Grippers bolt to this piece, the last one of a robot arm. Take the output face of the last reducer as datum.

The reducer's hub is 40 mm across, with a central hole 8 mm wide and 2.5 deep, four M3 threads 7.5 deep on a 13 mm circle, and a 5 mm dowel hole, 6 deep, 15.75 from the axis, on the same radius as one of the threads. A fixed ring with a 40.7 mm bore surrounds your piece up to 6.5 from the datum.

The tool's face must lie 12 from the datum and follow ISO 9409-1-31.5-4-M5: pilot 40 h8, recess 20 H7, four M5 on 31.5 mm, pin hole 5 H7, here 6 deep and in line with the hub's dowel hole.

Worst loads are 18 Nm of bending and 8 Nm of twist. The reducer's bearing must not take any pressing force at assembly. Tools are changed often, in dry air. 1,000 a year.

Frequent tool changes wear pilot and threads, so this is C45 steel, nickel plated. Pilot, recess and face are turned in one chucking, so they run true together. Sizes allow for 5 µm of nickel: the pilot is cut to 39.98, the recess to 20.02 and the pin hole to 5.01.

A 7.96 mm spigot, 2 long, centres it on the hub. The recess is 9 deep and leaves a 3 mm floor, where four M3 screws hold the flange with their heads out of the tool's way.

The pin hole goes right through. Its outer 6 mm takes the tool's pin; the inner 6 is reamed to 4.99, so a dowel can be pressed into the loose flange on an anvil. The dowel then enters the hub with the flange's own screws, and the bearing is spared. At 8 Nm it carries 8 / 0.01575 = 508 N, or 26 MPa in shear.

The model, in CadQuery:

```python
"""Tool flange."""

import cadquery as cq

WRIST = 85
LEAD_IN = 0.5
PLAY = 0.04
LIGHT_PRESS = 0.01
PITCH = {2.5: 0.45, 3: 0.5, 4: 0.7, 5: 0.8, 6: 1, 8: 1.25, 12: 1.75}
CLEAR = {2.5: 2.9, 3: 3.4, 4: 4.5, 5: 5.5, 6: 6.6, 8: 9}
PILOT = 2
MARK = (2, 0.3)
J6_HUB_FACE = 73
J6_HUB_HOLES = 13  # bolt circle
FLANGE_SPIGOT = 8
FLANGE_FLOOR = 3
FLANGE_DOWEL = (5, 10)
DOWEL_SEAT = 6  # the rear part of the flange's pin hole, P7 once the nickel is on; the hub's dowel is pressed into it
FLANGE, FLANGE_RECESS, FLANGE_HOLES, FLANGE_PIN = 40, 20, 31.5, (0, 15.75)  # ISO 9409-1-31.5-4-M5
FLANGE_MARK = (0, 9)
RECESS_PLATING, PIN_PLATING = 0.02, 0.01  # recess and pin hole are cut so much wider, and are H7 once the nickel is on

POINT = (0.36, 0.6)  # of a drill on the mill and in a jig, in radii


def tap_tool(size, depth):
    """A blind tapped hole with its core hole, down from the origin."""
    r, core, hole = size / 2, (size - PITCH[size]) / 2, depth + 3 * PITCH[size]
    return (
        cq.Workplane("XZ")
        .polyline([(0, -hole - POINT[0] * core), (core, -hole), (core, -depth), (r, -depth), (r, 0), (0, 0)])
        .close()
        .revolve(360, (0, 0), (0, 1))
        .val()
    )


def tool_flange_profile():
    """z from the reducer's hub."""
    face, r, recess = WRIST - J6_HUB_FACE, (FLANGE - 0.02) / 2, (FLANGE_RECESS + RECESS_PLATING) / 2
    spigot = (FLANGE_SPIGOT - PLAY) / 2
    return [
        (r - LEAD_IN, face), (r, face - LEAD_IN), (r, 0),
        (spigot, 0), (spigot, 0.3 - PILOT), (spigot - 0.3, -PILOT),
        (0, -PILOT), (0, FLANGE_FLOOR),
        (recess, FLANGE_FLOOR), (recess, face - LEAD_IN), (recess + LEAD_IN, face),
    ]


def make_tool_flange():
    level = WRIST - J6_HUB_FACE
    face = cq.Workplane("XY", origin=(0, 0, level))
    floor = cq.Workplane("XY", origin=(0, 0, FLANGE_FLOOR))

    body = cq.Workplane("XZ").polyline(tool_flange_profile()).close().revolve(360, (0, 0), (0, 1))

    thread = tap_tool(5, 8)
    body = (
        body.copyWorkplane(face)
        .polarArray(FLANGE_HOLES / 2, 45, 360, 4)
        .cutEach(lambda loc: thread.moved(loc), True)
    )

    body = (
        body.copyWorkplane(face)
        .pushPoints([FLANGE_PIN])
        .hole(FLANGE_DOWEL[0] + PIN_PLATING, level - DOWEL_SEAT)
    )
    # the dowel's seat
    body = body.copyWorkplane(face).pushPoints([FLANGE_PIN]).hole(FLANGE_DOWEL[0] - LIGHT_PRESS, level)

    r, depth = MARK[0] / 2, MARK[1]
    mark = (
        cq.Workplane("XY", origin=(FLANGE_MARK[0], FLANGE / 2, FLANGE_MARK[1]))
        .polyline([(0, -depth - POINT[1] * r), (r, -depth), (r, 0), (0, 0)])
        .close()
        .revolve(360, (0, 0), (0, 1))
    )
    body = body.cut(mark)

    return (
        body.copyWorkplane(floor)
        .polarArray(J6_HUB_HOLES / 2, 0, 360, 4)
        .hole(CLEAR[3], FLANGE_FLOOR)
    )


result = make_tool_flange()
```
